A seam tracker of 0.48 kg looks ahead of our laser welding head. Design what holds it; one per head, 200 a year.

Datum: the centre of the robot's tool flange; x along the beam, z up, y sideways, in mm. The head's top face lies at z = 161, with two M4 threads at x = 113 and 125, y = −14. The tracker's rear face lies at x = 132, with M4 threads at z = 228, y = −30 and −4; its case reaches up to z = 250 farther forward. Its neck reaches only to z = 243 and ends at x = 151.5; its nose lies at x = 255.

A scanner, Ø26, stands out of the head at y = 0, z = 189, and ends at x = 105. Its clamp is 42 wide and ends at x = 88, screw heads at 91. Its driver, a box at y = −35 to 15 and z = 213 to 235, ends at x = 78.

The tracker must not shift against the beam when the robot swings or an operator leans on it. Expect heat and spatter.

The bracket must be stiff and hold one face square to another, so it is milled from a 6061 block in four set-ups. Without its lip it measures 36 × 76 × 89 mm. A folded sheet would flex when someone leans on the tracker.

The block would run into the scanner. A pocket from behind, 64 × 42 mm and 30 mm deep, takes the scanner's end with 21 mm to spare in depth, and about 0.2 kg off the weight. Walls of 6 mm remain at the front and sides, but the bores of the two front head screws thin the front one to 3 mm.

All six M4 screws are deeply sunk, 28 mm for the tracker's two and 81 mm for the head's four. Each clamps only 8 mm of metal, so 16 mm screws do. The tracker is screwed to the bracket first, because the driver leaves only 18 mm behind its screws; to change it, take the bracket off. The foot bears on the head's full width of 52 mm, which keeps the bracket from tipping sideways.

It doesn't keep the bracket from turning on the head; that is left to the screws, which clamp with about 4 kN each and hold by friction alone. The head's two threads, 12 mm apart, are too few. At a friction of 0.15, a sideways push of about 50 N on the tracker's nose, 136 mm ahead of them, would turn the foot, and the play in the holes would let the nose move by nearly 6 mm. So the bracket has a second pair of head screws, at x = 113 and 125, y = 14. Each of the four stands 15 mm from their middle, and together they hold against about 270 N, the weight of some 27 kg. The head's designer is asked for two more M4 threads there, 9 mm deep, as the screws reach 8 mm into the head.

A 6 mm lip reaches over the tracker's neck at the top. One side has two slots and two spare M6 threads.

The model, in FreeCAD:

```python
"""Tracker bracket."""

import math
import FreeCAD as App
import Part
from FreeCAD import Vector

CLEAR = {4: 4.5}
SINK = {4: 8}
PITCH = {6: 1}
X, Y, Z = Vector(1, 0, 0), Vector(0, 1, 0), Vector(0, 0, 1)
POINT = math.tan(math.radians(20)) / 2  # length of a 140 degree drill point for each mm of diameter


def grid(firsts, seconds):
    return tuple((a, b) for a in firsts for b in seconds)


def both(v, centre=0):
    return centre - v, centre + v


def recess(centre, u, v, size, depth):
    """A pocket with rounded corners; its sides lie along u and v, and it goes down along depth."""
    a, b, r = size
    edges = []
    for p, q, half_p, half_q in ((u, v, a / 2, b / 2), (v, -u, b / 2, a / 2), (-u, -v, a / 2, b / 2), (-v, u, b / 2, a / 2)):
        corner = centre + p * (half_p - r) + q * (half_q - r)
        edges.append(Part.LineSegment(centre + p * half_p - q * (half_q - r), corner + p * r).toShape())
        edges.append(Part.Arc(corner + p * r, corner + (p + q) * (r / math.sqrt(2)), corner + q * r).toShape())
    return Part.Face(Part.Wire(edges)).extrude(depth)


def tapped(at, way, m, depth):
    """In a blind hole the tap runs one pitch further than depth, for its lead."""
    pitch = PITCH[m]
    d = m - pitch
    depth += pitch
    deep = depth + 2 * pitch
    return [
        Part.makeCylinder(m / 2, depth, at, way),
        Part.makeCylinder(d / 2, deep, at, way),
        Part.makeCone(d / 2, 0, POINT * d, at + way * deep, way),
    ]


def cleared(at, way, m, depth, sink):
    return [
        Part.makeCylinder(CLEAR[m] / 2, depth, at, way),
        Part.makeCylinder(SINK[m] / 2, sink, at, way),
    ]


BEAM_AT = (0, 135)
FOCUS_HALF = 26
TRACKER_SCREWS = grid((113, 125), both(14))  # two pairs, spread so that the foot doesn't turn on the head
TRACKER_SEAT = 132
TRACKER_FRONT = 250
TRACKER_BRACKET_HALF, TRACKER_LIP_X, TRACKER_LIP_Y = 38, 151, 10
TRACKER_TOP_SCREWS, TRACKER_SLOTS = grid((-30, -4), [228]), (103, 122)
TRACKER_BRACKET_PROFILE = [
    (96, BEAM_AT[1] + FOCUS_HALF),
    (TRACKER_SEAT, BEAM_AT[1] + FOCUS_HALF),
    (TRACKER_SEAT, TRACKER_FRONT - 6),
    (TRACKER_LIP_X, TRACKER_FRONT - 6),
    (TRACKER_LIP_X, TRACKER_FRONT),
    (96, TRACKER_FRONT),
]


def tracker_bracket_blank():
    points = [Vector(x, -TRACKER_BRACKET_HALF, z) for x, z in TRACKER_BRACKET_PROFILE]
    blank = Part.Face(Part.makePolygon(points + points[:1])).extrude(Y * (2 * TRACKER_BRACKET_HALF))
    corner = Part.makeBox(
        TRACKER_LIP_X - TRACKER_SEAT, TRACKER_BRACKET_HALF - TRACKER_LIP_Y, 6,
        Vector(TRACKER_SEAT, TRACKER_LIP_Y, TRACKER_FRONT - 6),
    )
    return blank.cut(corner)


def make_tracker_bracket():
    part = tracker_bracket_blank()

    # lightening pocket
    cuts = [recess(Vector(96, 0, 196), Y, Z, (64, 42, 7), X * 30)]

    # tracker screws
    for y, z in TRACKER_TOP_SCREWS:
        cuts += cleared(Vector(96, y, z), X, 4, TRACKER_SEAT - 96, 28)

    # head screws
    height = TRACKER_FRONT - BEAM_AT[1] - FOCUS_HALF
    for x, y in TRACKER_SCREWS:
        cuts += cleared(Vector(x, y, TRACKER_FRONT), -Z, 4, height, height - 8)

    # slots and spare threads
    for x in TRACKER_SLOTS:
        cuts.append(recess(Vector(x, TRACKER_BRACKET_HALF, 196), X, Z, (5, 28, 2.49), Y * -6.5))
        cuts += tapped(Vector(x, TRACKER_BRACKET_HALF, 230), -Y, 6, 10)

    for c in cuts:
        part = part.cut(c)
    return part.removeSplitter()


result = make_tracker_bracket()
Part.show(result)
```
